This lower half of the robot's head carries the 1.5 kg face unit and stands on the neck.

Datum: the rear neck screw, on the level seat. Two more M6 screws are 38 mm to each side and 32 mm forward. Two 5 mm plates, up to 180 mm wide, grip the head's floor from above and below. A network plug must pass the floor 29 mm forward; it needs 20 mm.

The face unit's rim is 386 mm wide with an oval chin and a squarish brow. It lies in a plane rising 30 degrees to the rear, which passes 67 mm above the seat at 50 mm behind the datum. From there the rim runs 121 mm down to the chin and 166 mm up to the brow. The shell's edge lies 1 mm inside it all round. Four ST3.5 screws enter it from below, square to the face (tilted 34 degrees), 142 mm to each side and 8 mm down from that point, and 150 and 100 up. The face unit's bosses for them all end 3 mm nearer the face than that point, measured square to the face.

It's wiped daily. 1,000 a year.

A bowl with double curves and a finished outside is a job for injection moulding. ABS takes the knocks and wiping, with a 3 mm wall.

The mould opens square to the face, 34 degrees off upright. The bowl narrows steadily from rim to floor, so it releases that way. The four screw towers point the same way and come straight out of the tool. Each is hollow from below and ends in a 3 mm web with a 4 mm hole, so the screws sit deep in wells and hardly show.

The floor is level, because the neck plates must lie flat on both its faces. They spread the head's load over a wide area of the 3 mm wall instead of three screw heads. The three 6.6 mm screw holes and the 20 mm cable hole stand upright, at an angle to the mould's opening. They are drilled in a jig afterwards, which saves slides in the tool.

The part in CadQuery (millimetres):

```python
"""Head shell, drawn in the face's axes: x across, y up the slope of the face, z out of the face.

The brief's datum lies at (0, -78.5, -48.4) here, and upright leans 34 degrees from z towards y.
HEAD_AT, HEAD_FLOOR_Z, HEAD_LEGS and HEAD_CABLE_AT are in the robot's upright axes, front at -y, where the datum is (0, -168, 1152).
"""

import math
import cadquery as cq

WALL = 3
TAPPING_CLEAR = 4
HEAD_AT = (0, -130, 1236)
HEAD_TILT = 34
RIM_DEPTH, RIM_TILT = 21, 4.2                               # the seam between bezel and head shell
HEAD_WIDEST, CHIN_FULL, BROW_FULL, HEAD_POINTS = 85, 2.35, 3.5, 24
BROW_LEAST = 40                                             # at the back the widest place stays so far under the brow, which keeps its corners round
HEAD_ROWS = [(0, 192, 120, 165), (9, 187, 118, 160), (20, 176, 114, 150), (31, 159, 108, 135), (41, 136, 100, 116), (48, 112, 92, 96)]     # depth under the rim, half width, chin, brow
HEAD_WALL = [(0.3, 1), (0.2, 1), (0.4, 1), (0.7, 0.8), (0.85, 0.55), (1, 0.4)]
HEAD_BOSSES, HEAD_BOSS_Z = [(-142, -8), (142, -8), (150, 100), (-150, 100)], -18
HEAD_FLOOR_Z, HEAD_LEGS, HEAD_CABLE_AT = 1152, [(-38, -200), (38, -200), (0, -168)], (0, -197)
HEAD_CABLE_HOLE = 20
CLEAR = {3: 3.4, 4: 4.5, 5: 5.5, 6: 6.6}                    # ISO 273 medium


def sin(degrees):
    return math.sin(math.radians(degrees))


def cos(degrees):
    return math.cos(math.radians(degrees))


def tan(degrees):
    return math.tan(math.radians(degrees))


def polar(r, degrees, about=(0, 0)):
    return about[0] + r * cos(degrees), about[1] + r * sin(degrees)


def head_section(depth, tilt, half, chin, brow):
    """The head's outline in a plane so far under the face: an oval chin and a square brow."""
    points, widest = [], min(HEAD_WIDEST, brow - BROW_LEAST)
    for k in range(HEAD_POINTS):
        c, s = polar(1, 360 * k / HEAD_POINTS + 90)
        full, reach = (BROW_FULL, brow - widest) if s > 0 else (CHIN_FULL, chin + widest)
        r = (abs(c) ** full + abs(s) ** full) ** (-1 / full)
        y = widest + reach * r * s
        points.append(cq.Vector(half * r * c, y, -depth - y * tan(tilt)))
    outline = cq.Edge.makeSpline(points, periodic=True, parameters=list(range(HEAD_POINTS + 1)))
    return cq.Wire.assembleEdges([outline])


def rim_plane(lift=0):
    return cq.Plane(origin=(0, 0, lift - RIM_DEPTH), xDir=(1, 0, 0), normal=(0, sin(RIM_TILT), cos(RIM_TILT)))


def level_plane(z):
    """The level plane at height z, in the head's axes."""
    lean = cq.Location((0, 0, 0), (1, 0, 0), -HEAD_TILT)
    return cq.Plane(lean * cq.Location((-HEAD_AT[0], -HEAD_AT[1], z - HEAD_AT[2])))


def head_body(inset=0):
    rows = [(RIM_DEPTH + depth, RIM_TILT, *sizes) for depth, *sizes in HEAD_ROWS]
    if inset:
        rows = [(depth - inset * rise, tilt, half - inset * side, chin - inset, brow - inset * side) for (depth, tilt, half, chin, brow), (rise, side) in zip(rows, HEAD_WALL)]
    above_floor = cq.Workplane(level_plane(HEAD_FLOOR_Z + inset)).rect(1000, 1000).extrude(500)
    return cq.Workplane(obj=cq.Solid.makeLoft([head_section(*row) for row in rows])).intersect(above_floor)


def boss_cones(bottom_radius, top_radius, height, top_z):
    """A cone under each boss place, its top at top_z"""
    cone = cq.Solid.makeCone(bottom_radius, top_radius, height)
    return (
        cq.Workplane("XY", origin=(0, 0, top_z - height))
        .pushPoints(HEAD_BOSSES)
        .eachpoint(lambda place: cone.moved(place), combine=True)
    )


def head_wells():
    """Screw wells, from beneath"""
    screws = (
        cq.Workplane("XY", origin=(0, 0, HEAD_BOSS_Z - WALL))
        .pushPoints(HEAD_BOSSES)
        .circle(TAPPING_CLEAR / 2)
        .extrude(WALL)
    )
    return boss_cones(5.5, 4.2, 60, HEAD_BOSS_Z - WALL).union(screws)


def head_towers():
    over_rim = cq.Workplane(rim_plane(-1)).box(400, 400, 30, centered=(True, True, False))
    bounds = head_body(WALL / 2).union(over_rim)
    return boss_cones(7.7, 6.3, 63, HEAD_BOSS_Z).intersect(bounds)


def head_floor_holes():
    floor = level_plane(HEAD_FLOOR_Z)
    legs = cq.Workplane(floor).pushPoints(HEAD_LEGS).circle(CLEAR[6] / 2).extrude(WALL + 1)
    cable = cq.Workplane(floor).pushPoints([HEAD_CABLE_AT]).circle(HEAD_CABLE_HOLE / 2).extrude(WALL + 1)
    return legs.union(cable)


result = (
    head_body()
    .cut(head_body(WALL))
    .union(head_towers())
    .cut(head_wells())
    .cut(head_floor_holes())
)
```
